- Seats and unseats a server sled in its bay against 220 N over 5 mm, with at most 50 N by hand, and serves to draw it out.
- Datum: pivot axis and floor top. The pivot is a vertical 4 mm screw with 14 mm free height.
- Bay wall: 1 mm thick, inner face 11.5 mm to the left. Its front edge is 6.5 mm ahead of the axis; a window in it runs from 1 to 13 mm behind the axis. 4 mm are free beyond the inner face.
- A fixed 4 mm stop pin stands 5.5 mm to the right and 13.5 mm behind.
- Sled front: 6.5 mm ahead. Room in front of it: 25 mm.
- Drives pull out above 19 mm height.
- A finger catch, 3.9 mm thick, turns on a 2.5 mm pin 84 mm to the right, 14.5 mm ahead. Its spring, 3.2 mm in diameter, lies 89.5 mm to the right and bears on this part 8.3 mm ahead.
- A coil spring, 9.8 mm inside, stands round the pivot from 6 to 13 mm height and pushes this part open.
- 20,000 a year.

The wall's strip between edge and window can take force both ways. A claw behind it draws the sled in and a pawl in front pushes it out, 8.7 mm apart for a 7.5 mm strip. Over 35 degrees the pawl moves the sled about 6 mm, and the claw withdraws inside the wall. With a square outer corner, though, the pawl and the bow's end would reach up to 5.5 mm past the wall's inner face when swung open, 1.5 mm more than is free. That corner is therefore bevelled, from 13 mm left and 8 mm ahead of the pivot to 8.5 mm left and 14.5 mm ahead. At 35 degrees the bevel stands along the wall and reaches 3.8 mm past its inner face. The core keeps 1.8 mm behind the bevel.

At the catch, 84 mm out, 220 N takes 220 × 12.5 / 84 = 33 N at the start and about 42 N of straight pull when the sled is 5 mm out, before friction. In the middle of the finger bow it starts at about 63 N, too much, so the user should pull at the end.

Zinc die casting gives claw, pawl, tail and bow in one piece. The claw's root, 4.8 x 6 mm, sees about 50 MPa. The tail meets the stop pin at 35 degrees; 50 N at the catch puts 311 N there and about 115 MPa in the 5 mm wide tail.

The bow is cored from below to walls of about 1.8 mm, which limits porosity. Its top is 6.5 mm above the floor, 8.3 mm over the catch and 16.3 mm in front of the pivot, below the drives. Pivot and pin holes are drilled and reamed.

The model, in FreeCAD:

```python
"""Handle, closed, in the sled's coordinates: the pivot axis is at x -94, y 513.5 and the floor top at z 1; +x is right, +y ahead."""

import math

import FreeCAD as App
import Part
from FreeCAD import Vector

WIDTH = 210
FRONT = 520
SIDE = WIDTH / 2
BAY_Z = 20
PIVOT, PIVOT_D, PIVOT_TOP, SWING, HANDLE_Z, CLAW_TOP = (-94, 513.5), 4, 14.7, 35, 1.05, 7
TAIL_X = 3.5  # from the pivot to the face that meets the stop screw
CATCH_AT = (-10, 528)
CATCH_Z = (1.8, 5.7)
CATCH_PIN = 2.5
NOSE_TOP = 9.3
CATCH_SPRING_X = -4.5


def mid(size, at=0):
    return at - size / 2, at + size / 2


def outline(points, z, inset=0):
    """A counterclockwise polygon with its sides moved in; a third number rounds its corner."""
    corners = [Vector(p[0], p[1], z) for p in points]
    sides = []
    for i, point in enumerate(points):
        before = (corners[i] - corners[i - 1]).normalize()
        after = (corners[(i + 1) % len(corners)] - corners[i]).normalize()
        turn = before.x * after.y - before.y * after.x
        corner = corners[i] + (after - before) * (inset / turn)
        if len(point) > 2:
            r = point[2] - math.copysign(inset, turn)
            half = before.getAngle(after) / 2
            cut = r * math.tan(half)
            middle = corner + (after - before).normalize() * (r / math.cos(half) - r)
            sides.append((corner - before * cut, middle, corner + after * cut))
        else:
            sides.append((corner,))
    edges = []
    for i, side in enumerate(sides):
        if len(side) == 3:
            edges.append(Part.Arc(*side).toShape())
        edges.append(Part.LineSegment(side[-1], sides[(i + 1) % len(sides)][0]).toShape())
    return Part.Wire(edges)


def rect(u, v):
    return [(u[0], v[0]), (u[1], v[0]), (u[1], v[1]), (u[0], v[1])]


def drafted(points, span, draft):
    """A prism along z over the span that narrows toward its end."""
    inset = abs(span[1] - span[0]) * math.tan(math.radians(draft))
    return Part.makeLoft([outline(points, span[0]), outline(points, span[1], inset)], True, True)


def crest_prism(points):
    corners = [Vector(u, FRONT, v) for u, v in points]
    return Part.Face(Part.makePolygon(corners + corners[:1])).extrude(Vector(0, 545 - FRONT, 0))


def slope_prism(points):
    corners = [Vector(-SIDE, u, v) for u, v in points]
    return Part.Face(Part.makePolygon(corners + corners[:1])).extrude(Vector(SIDE, 0, 0))


HANDLE_CREST = [(1, NOSE_TOP), (-14, NOSE_TOP), (-20, 7.5), (-76, 7.5), (-87, 17.3), (-SIDE - 1, 17.3), (-SIDE - 1, 0), (1, 0)]
HANDLE_SLOPE = [(FRONT, 17.3), (523, 17.3), (539, 7.5), (539, 0), (FRONT, 0)]


def make_handle_form():
    back, (x, y) = FRONT + 0.1, PIVOT
    swung = App.Placement(Vector(x, y, 0), App.Rotation(Vector(0, 0, 1), -SWING))
    tail = [tuple(swung.multVec(Vector(u, v, 0)))[:2] for u, v in ((TAIL_X - 5, -15.3), (TAIL_X, -15.3), (TAIL_X, -3))]
    pawl = [(-100, 525.3), (-SIDE - 2, 525.3, 1), (-SIDE - 2, back + 0.9, 0.8), (-100.5, back + 0.9, 1)]  # pushes off the bay's front edge
    claw = [(-100, 512.3, 1), (-108.7, 512.3, 0.8), (-107.8, 508, 0.8), (-101, 507.5, 1)]  # draws the sled home by the window in the bay's wall
    bar = [
        (0, back, 1), (0, 533.3, 1), (-13, 533.3), (-19, 538.5), (-77, 538.5), (-SIDE, 527), (-SIDE, back + 0.9),
        (-100.5, back + 0.9), (-98, back), (-85, back), (-75, 530.5), (-25, 530.5), (-18, back),
    ]
    bevel = [(-107.9, 520.2), (-101.6, 529.3), (-110, 529.3)]  # cut off pawl and bow, which swing out past the bay's wall
    groove_points = [(u, v, 1) for u, v in rect(mid(49, -48.5), mid(4.4, 534.5))]
    groove = Part.Face(outline(groove_points, 7.2)).extrude(Vector(0, 0, 0.3))
    height = PIVOT_TOP - HANDLE_Z
    pivot = Part.makeCone(9 / 2, 9 / 2 - height * math.tan(math.radians(1.5)), height, Vector(x, y, HANDLE_Z))
    return (
        drafted(bar, (HANDLE_Z, 17.3), 1.5)
        .common(crest_prism(HANDLE_CREST))
        .common(slope_prism(HANDLE_SLOPE))
        .cut(groove)
        .fuse(drafted([*pawl, *claw, *tail, (x + 5.2, y, 3), (-86, 521.5)], (HANDLE_Z, CLAW_TOP), 1))
        .fuse(pivot)
        .cut(drafted(bevel, (HANDLE_Z, 17.3), -1.5))  # widens upward, so that the bevel has the bow's draft
    )


def make_handle_core():
    hollow = [
        (-1.7, 521.8), (-1.7, 531.6), (-13.7, 531.6), (-19.7, 536.7), (-76.6, 536.7), (-101.3, 526.5),
        (-103, 524), (-97, 522), (-85.8, 522), (-75.8, 532.3), (-24, 532.3), (-17, 521.8),
    ]
    window = (HANDLE_Z, CATCH_Z[1] + 0.3)
    height = NOSE_TOP - 1 - (CATCH_Z[1] + 0.1)
    boss = Part.makeCone(
        5.5 / 2, 5.5 / 2 - height * math.tan(math.radians(2)), height, Vector(*CATCH_AT, NOSE_TOP - 1), Vector(0, 0, -1)
    )
    return (
        drafted(hollow, (HANDLE_Z, 16), 2)
        .common(crest_prism([(u - 0.7, v - 1.8) for u, v in HANDLE_CREST]))
        .common(slope_prism([(u, v - 2.2) for u, v in HANDLE_SLOPE]))
        .fuse(drafted(rect((-16.4, CATCH_AT[0] - 0.65), (FRONT - 1, 525)), window, 2))
        .fuse(drafted(rect((-8.8, -2.2), (530, 535)), window, 2))  # the rear window's edge is the catch's rest
        .cut(boss)
        .cut(drafted(rect(mid(1.4, CATCH_SPRING_X - 2.4), (521, 523.3)), (NOSE_TOP - 1, HANDLE_Z + 1), 2))  # seats the spring
    )


handle = (
    make_handle_form()
    .cut(make_handle_core())
    .cut(Part.makeCylinder((PIVOT_D + 0.1) / 2, BAY_Z, Vector(*PIVOT, 0)))
    .cut(Part.makeCylinder(CATCH_PIN / 2, BAY_Z, Vector(*CATCH_AT, 0)))
    .removeSplitter()
)

result = handle
Part.show(result)
```
